Near each end of a braided stainless hose, the wires must be held down on the corrugated core, and the last corrugations kept from flexing beside the end weld. Measured from the hose's end, the weld metal fills the first 3.76 mm, and the core's crests, 117 mm across, have their crowns at 3.76, 11.28 and 18.80 mm. Over them lie two layers of 0.5 mm wire, which measure 119.5 mm across as delivered, a little more or less from lot to lot. The part may reach 25 mm from the hose's end, as the length beyond must stay free to bend. It is dry, carries no pressure or end pull, and is handled by fitters. Each hose takes two, so 600 are needed a year.

Two wire layers packed hard on the crests measure 117 + 4 × 0.5 = 119 mm, and that is the finished bore. A ring of that size won't slide over a 119.5 mm braid, so it starts at 120.3 mm and is swaged down in place.

The length is 16 mm. From the weld's edge at 3.76 mm it reaches 19.76 mm, about 1 mm past the third crown, so three crowns are held and the rest of the hose stays free.

I use 316 strip, 1.21 mm thick, which can be fused into the stainless end weld. It is laser-cut, rolled, butt welded and deburred so that its edges don't chafe the wires. Rolled strip suits this better than tube, because its cut length can follow each lot of braid. With no pressure or pull to carry, the ring needs no ribs or lips and stays plain.

The part in OpenSCAD (millimetres):

```openscad
// Collar. As swaged, or with a wider bore the ring that it is swaged from.
//
// z = 0 is the edge at the weld, 3.76 mm from the hose's end; z runs away from that end.

$fn = 360;

crest_d = 117;
wire_d = 0.5;
collar_len = 16;
collar_t = 1.21;  // nominal 1.2 mm strip
collar_bore = crest_d + 4 * wire_d;
bore = collar_bore;

linear_extrude(height = collar_len * (collar_bore + collar_t) / (bore + collar_t))
    difference() {
        circle(r = bore / 2 + collar_t);
        circle(r = bore / 2);
    }
```
